- Base of a pan and tilt camera on a robot's plastic lid; holds the pan bearings and ends the pan.
- Datum: pan axis, height above the tank wall.
- Lid: seat at 142, in a recess 66.6 across and 2 deep; bore 38.2, underside at 131. Four M4 screws come up on a circle of 51, each through an O-ring in an 8 mm counterbore of the seat. The lid's top falls away from 19 ahead of the axis, and the seat ends 25 ahead. Water must not get in.
- Bearings: two of 20 x 32 x 7, from 136 and from 145.
- Spindle: O-ring of 29.5 x 1.5 at 154.4, running in the bore; flange 46 across, underside at 157. A 2 mm pin hangs below the flange at radius 20.5, down to about 154.8.
- Pan must stop at 175° each way, against 2.5 N m from the servo.
- Weight of head and neck: about 1.1 N m of tilting moment.
- Washed by hand, in view of the camera's lamps. 30 a year.

The foot is a body of revolution with one groove and four threads, so it is turned from 6061, then milled and drilled. Black anodising protects it and keeps lamp glare down.

It spreads from 51 across at the top to 66 at the lid, which makes room for M4 threads at radius 25.5 and gives the moment a wide base.

The lid slopes away under its front edge, so a seal under the flange would have to lie inside the screws. There only 2.4 is left between the bore and the screws' O-rings, too little for a groove. Instead a 38 mm spigot goes down into the lid's bore and carries an O-ring round its side. The screw holes lie outside that ring; the foot's flat underside presses on the O-ring round each of them.

Both bearings sit in one bore, against a lip from 143 to 145, bored from either end. The same bore continues upward as the running face for the spindle's O-ring.

A C-shaped groove, 2.5 wide, in the recess under the flange guides the pin. Its closed ends stop the pan; 2.5 N m makes 122 N there.

The part in build123d (millimetres):

```python
"""Camera foot."""

import math
from functools import cache
from build123d import *

UP = (0, 0, 1)
DOWN = (0, 0, -1)
PITCHES = {2: 0.4, 2.5: 0.45, 3: 0.5, 4: 0.7, 5: 0.8, 6: 1, 10: 1, 12: 1, 16: 1, 22: 1}  # from M10 up, fine threads
LEAD_IN = 0.4
SEAL_DEPTH = 1.2
PAN_BEARING = (20, 32, 7)
DECK = 144
SEAT_Z = DECK - 2  # the foot stands in a recess of the lid's top
FOOT_D, FOOT_TOP_D, FOOT_TOP, FOOT_SPIGOT, FOOT_SCREW_R = 66, 51, 161, 38, 25.5
FOOT_SEAL_Z = 139
TABLE_D = 46
TABLE_Z = 157
PAN_BEARING_ZS = (136, 145)
PAN_RANGE = 175
STOP_R = 20.5


def facing(point, way=UP):
    """A place whose z points along way."""
    return Plane(tuple(point), z_dir=way).location


def polar(r, degrees):
    return r * math.cos(math.radians(degrees)), r * math.sin(math.radians(degrees))


def bolt_circle(d, count=4, start=45):
    return [polar(d / 2, start + 360 * k / count) for k in range(count)]


def half_section(*corners):
    """The half section of a round piece through (r, z); a third number chamfers that corner."""
    points = []
    for before, (r, z, *edge), after in zip(corners[-1:] + corners[:-1], corners, corners[1:] + corners[:1]):
        here = Vector(r, z)
        points += [here + (Vector(*other[:2]) - here).normalized() * edge[0] for other in (before, after)] if edge else [here]
    with BuildSketch(Plane.XZ) as section:
        with BuildLine():
            Polyline(*points, close=True)
        make_face()
    return section.sketch


@cache
def hole_cutter(*corners):
    with BuildPart() as cutter:
        revolve(half_section((0, 0), *corners), Axis.Z)
    return cutter.part


def drill_point(d):
    return d / 2 / math.tan(math.radians(59))


def tapped(d, depth):
    """A blind thread; the tap drill goes three pitches deeper."""
    core, deep = d - PITCHES[d], depth + 3 * PITCHES[d]
    add(hole_cutter((d / 2, 0), (d / 2, -depth), (core / 2, -depth), (core / 2, -deep), (0, -deep - drill_point(core))), mode=Mode.SUBTRACT)


FOOT_SCREWS = bolt_circle(2 * FOOT_SCREW_R)
METAL_PRESS = 0.012
STOP_GROOVE_W, STOP_GROOVE_Z, STOP_GROOVE_END = 2.5, TABLE_Z - 3, PAN_RANGE - 0.4

seat, recess = (PAN_BEARING[1] - METAL_PRESS) / 2, TABLE_Z - 0.5
low, high, spigot = PAN_BEARING_ZS[0], PAN_BEARING_ZS[1], FOOT_SPIGOT / 2
groove = spigot + 0.1 - SEAL_DEPTH
with BuildPart() as foot:
    revolve(half_section((seat, low, LEAD_IN), (spigot, low, LEAD_IN), (spigot, FOOT_SEAL_Z - 1), (groove, FOOT_SEAL_Z - 1), (groove, FOOT_SEAL_Z + 1),
                         (spigot, FOOT_SEAL_Z + 1), (spigot, SEAT_Z), (FOOT_D / 2, SEAT_Z), (FOOT_D / 2, DECK),
                         (FOOT_TOP_D / 2, FOOT_TOP, 0.8), (TABLE_D / 2 + 0.3, FOOT_TOP), (TABLE_D / 2 + 0.3, recess), (seat, recess, 0.6), (seat, high),
                         (14.5, high), (14.5, low + PAN_BEARING[2]), (seat, low + PAN_BEARING[2])), Axis.Z)
    with BuildSketch(Plane.XY.offset(STOP_GROOVE_Z)):  # track of the stop pin; its ends stop the pan
        with BuildLine(mode=Mode.PRIVATE):
            track = CenterArc((0, 0), STOP_R, -STOP_GROOVE_END, 2 * STOP_GROOVE_END)
        SlotArc(track, STOP_GROOVE_W)
    extrude(amount=recess - STOP_GROOVE_Z, dir=UP, mode=Mode.SUBTRACT)
    with Locations(*[facing((x, y, SEAT_Z), DOWN) for x, y in FOOT_SCREWS]):
        tapped(4, 7.5)

result = foot.part
```
